Please close the rear of a quadcopter's floating camera head and hang that end on two rubber dampers. Datum: centre plane x = 0; the transmitter's rear face y = 0, forward positive; the tops of the two damper standoffs z = 0.

The dampers stand at (±13.5, 5.8). Each grips a 1.5 mm wall with a 4.2 mm hole, between z = 2 and 3.5. The head's side walls end at y = 0, with outer faces at x = ±8.5 and tops at z = 19.3. M2 screws pass through them into the transmitter at (y 4, z 15).

A frame plate with its top at z = 4 lies below. It reaches y = 2.1 beside the head, from x = ±10.2 outward, and stops at y = -3.5 between x = ±9.6. The battery, set against its rear stop, comes to y = -6. A plug 8 mm wide sits in the transmitter's rear, centred at z = 0.9, and must stay free.

The transmitter gives off up to 10 W. The head weighs 57 g and sees 5 g in flight, more in crashes. 5,000 a year.

The transmitter runs hot and the damper ears are thin, so a soft or low-temperature plastic is out. PA6 with 30 % glass stays stiff when warm, and one moulding replaces a bracket and a cover.

It is a cap over the ends of the side walls: 1.5 mm thick behind (2.8 mm at the bulge), 1.3 mm at the flanks and 1.6 mm on top. Two screws through the flanks run on into the transmitter, so no extra threads are needed. The inside narrows to 17.2 mm at the top, which leaves 0.1 mm on each side of the side walls. At 17.0 mm, the very width over them, a cap or a head a tenth off size would jam before the screw holes meet. At the screws the gap is 0.15 mm a side, and they draw the flanks in to close it.

The ears reach out to the dampers as 1.5 mm tabs, 6.2 mm round, which leaves 1 mm of wall around each 4.2 mm hole. In a 5 g punch the rear carries about half of 2.8 N, so each ear sees 0.7 N.

The rear face starts at z = 4.8, which gives 0.8 mm over the frame plate and leaves the plug free below. A bulge reaches y = -3, still 3 mm short of the battery. Fourteen slots, 1 mm high, bare 34 mm² of hot metal. At 50 W/m²K and 60 K over the air that sheds only 0.1 W of the 10 W, so the heat must leave by the aluminium side walls and the transmitter's open faces. Slides form the slots and the screw holes.

The part in FreeCAD (millimetres):

```python
"""Head back. The brief's datum lies at x = 0, y = 19.5, z = 25 in this program."""

import math
import FreeCAD as App
import Part
from FreeCAD import Vector

PLATE_T, ARM_T, BAY = 2, 4, 11
ARM_Z = 10
MIDDLE_Z = ARM_Z + ARM_T
DECK_Z = MIDDLE_Z + PLATE_T
TOP_Z = DECK_Z + BAY
M2_CLEAR = 2.2
DRAFT = 1
HEAD_POST = (13.5, 25.3)
VTX_W = 13
VTX_Y = 36.25
VTX_Z = 27.25
VTX_HOLES = 25.5
VTX_SCREWS = [(VTX_Y + k * VTX_HOLES / 2, VTX_Z + VTX_HOLES / 2) for k in (-1, 1)]
CHEEK_WEB = VTX_W / 2 + 2
CHEEK_EDGE = [(19.5, 44.3), (51.5, 44.3), (55.5, 45), (73, 43.3), (76.6, 39.5), (82.2, 23), (80.6, 20), (71.2, 17.2), (68.6, 15), (64.4, 15), (62.4, 17), (19.5, 17)]
DAMPER_WAIST = 4.2
DAMPER_GRIP = 1.5
BACK_Y, BACK_Z, BACK_X = (17.8, 28.5), (29.8, 46.4), 10
BACK_BAR_Y, BACK_TAB_Z, EAR_D = 23, 43, 6.2
BACK_R, BACK_LUG = 1.8, (8, 0.4)  # the top bar is rounded, with a lug at each end: from x, height
BULGE = (4.6, 1.3, 43.4)  # half width, height, top
BACK_VENTS = [(side * 6.3, 31.4 + 2.2 * k, 2.4) for side in (-1, 1) for k in range(5)] + [(1.9, 35 + 2 * k, 2.6) for k in range(4)]  # x, z, width
VENT_H = 1
BACK_PLAY = 0.1  # on each side of the cheeks, where the inside is narrowest


def rectangle(x0, x1, y0, y1, z):
    return Part.makePolygon([Vector(x0, y0, z), Vector(x1, y0, z), Vector(x1, y1, z), Vector(x0, y1, z), Vector(x0, y0, z)])


def slope(height, angle=DRAFT):
    return abs(height) * math.tan(math.radians(angle))


def prism(points, way, radius):
    """An upright outline extruded sideways; its top corners are rounded."""
    solid = Part.Face(Part.makePolygon(points + points[:1])).extrude(way)
    over = max(p.z for p in points) - 1
    along = Vector(way).normalize()
    edges = [e for e in solid.Edges
             if e.CenterOfMass.z > over and abs(e.tangentAt(e.FirstParameter).dot(along)) > 0.999]
    return solid.makeFillet(radius, edges)


def back_room():
    """The head back's inside, where cheeks and transmitter end."""
    top, ear = CHEEK_EDGE[0][1] + 0.1, TOP_Z - 1
    half, lean = CHEEK_WEB + BACK_PLAY, slope(top - ear, 0.6)
    return Part.makeLoft([rectangle(-half - lean, half + lean, CHEEK_EDGE[0][0] - lean, 35, ear),
                          rectangle(-half, half, CHEEK_EDGE[0][0], 35, top)], True, True)


def back_vents():
    return [Part.makeBox(width, CHEEK_EDGE[0][0] + 0.3 - 12, VENT_H, Vector(x - width / 2, 12, z - VENT_H / 2))
            for x, z, width in BACK_VENTS]


def make_head_back():
    """Closes the cage behind the transmitter; its ears ride on the rear dampers."""
    (y0, y1), (z0, z1) = BACK_Y, BACK_Z
    ear_x, ear_y = HEAD_POST
    lug_x, lug_h = BACK_LUG

    bars = []
    for x0, x1, top in ((-lug_x, lug_x, z1 - lug_h), (lug_x, 12, z1), (-12, -lug_x, z1)):
        side = [(y0, z0), (y0 + 0.2, top), (BACK_BAR_Y, top), (BACK_BAR_Y + 0.6, BACK_TAB_Z + 0.6), (y1 - 2.4, BACK_TAB_Z - 0.6),
                (y1 - 0.2, 34), (y1, TOP_Z), (ear_y - EAR_D / 2 + 0.1, TOP_Z), (ear_y - EAR_D / 2, z0)]
        bars.append(prism([Vector(x0, y, z) for y, z in side], Vector(x1 - x0, 0, 0), BACK_R))
    back = bars[0].multiFuse(bars[1:]).removeSplitter()

    front = [(BACK_X - 0.1, z1 + 0.1), (BACK_X + 0.15, TOP_Z), (-BACK_X - 0.15, TOP_Z), (-BACK_X + 0.1, z1 + 0.1)]
    back = back.common(prism([Vector(x, 10, z) for x, z in front], Vector(0, 25, 0), BACK_R / 2))

    width, height, top = BULGE
    side = [(y0 + 2, z0), (y0 - height, z0), (y0 - height + 0.15, top), (y0 + 2, top)]
    bulge = prism([Vector(-6, y, z) for y, z in side], Vector(12, 0, 0), height)
    narrow = width - slope(z1 - z0)
    bulge = bulge.common(Part.makeLoft([rectangle(-width, width, 10, 25, z0),
                                        rectangle(-narrow, narrow, 10, 25, z1)], True, True))
    back = back.fuse(bulge).removeSplitter()

    bar_w = EAR_D - 0.4
    ears = Part.makeBox(2 * ear_x, bar_w, DAMPER_GRIP, Vector(-ear_x, ear_y - bar_w / 2, TOP_Z))
    ears = ears.multiFuse([Part.makeCylinder(EAR_D / 2, DAMPER_GRIP, Vector(x, ear_y, TOP_Z)) for x in (ear_x, -ear_x)])
    back = back.fuse(ears.removeSplitter()).removeSplitter()

    back = back.cut(back_room())
    for x in (ear_x, -ear_x):
        back = back.cut(Part.makeCylinder(DAMPER_WAIST / 2, 40, Vector(x, ear_y, 15)))
    screw_y, screw_z = VTX_SCREWS[0]
    back = back.cut(Part.makeCylinder(M2_CLEAR / 2, 40, Vector(-20, screw_y, screw_z), Vector(1, 0, 0)))
    for vent in back_vents():
        back = back.cut(vent)
    return back.removeSplitter()


result = make_head_back()
Part.show(result)
```
